- Job: an adjustable rest on the upright post of a fly tying vise. A thread holder sits on it and swings round the post.
- Post: 9.525 mm across, hard anodised and smooth. It must not be marked.
- Set by hand: pushed up or down without tools or loose screws, it stays where it is left.
- Load: the holder with a bobbin weighs about 1 N.
- The holder is a flat-bottomed block, 12.7 mm wide, that turns on the collar's top face.
- Room: at most 10 mm high and 20 mm across, so that the post keeps its travel.
- Wax, varnish and damp fingers. Yearly need: 1,500.

To stay put without a screw, the collar grips the post with a nitrile O-ring in an inner groove. The ring's cord is 1.5 mm. A groove 12 mm across leaves it (12 − 9.525) / 2 = 1.24 mm, a squeeze of 17%. That should carry 1 N and still slide by hand; the friction has to be tried. Rubber does not mark the post.

The bore is 9.63 mm, so the metal slides freely. The body is 16 mm across, which leaves 2 mm of wall round the groove and gives the holder a broad flat top. Below it is a 12 mm lip, and the whole height is 7.2 mm. The groove is 2 mm wide and sits near the top, in the thick part.

It is turned, reamed and grooved from 6061-T6 bar, and clear anodised against damp.

The model, in OpenSCAD:

```openscad
// Collar.

$fn = 96;

EDGE = 0.5;
STEM_BORE = 9.63;
COLLAR_D = 16;
COLLAR_H = 5.5;
COLLAR_R = 1;
COLLAR_LIP_D = 12;
COLLAR_LIP_H = 1.7;
GLAND_D = 12;
GLAND_W = 2;
GLAND_Z = 3.3;

eps = 0.01;

module gland() {
    translate([0, 0, -GLAND_Z])
        cylinder(d = GLAND_D, h = GLAND_W);
}

module collar_profile() {
    r = COLLAR_D / 2;
    lip_r = COLLAR_LIP_D / 2;
    bottom = -COLLAR_H - COLLAR_LIP_H;
    steps = $fn / 4;

    polygon(concat(
        [[0, 0], [r - EDGE, 0], [r, -EDGE]],
        [for (i = [0 : steps])
            let (a = -90 * i / steps)
            [r - COLLAR_R + COLLAR_R * cos(a),
             -COLLAR_H + COLLAR_R + COLLAR_R * sin(a)]],
        [[lip_r, -COLLAR_H],
         [lip_r, bottom + EDGE],
         [lip_r - EDGE, bottom],
         [0, bottom]]
    ));
}

module collar() {
    difference() {
        rotate_extrude()
            collar_profile();
        translate([0, 0, -COLLAR_H - COLLAR_LIP_H - eps])
            cylinder(d = STEM_BORE, h = COLLAR_H + COLLAR_LIP_H + 2 * eps);
        gland();
    }
}

collar();
```
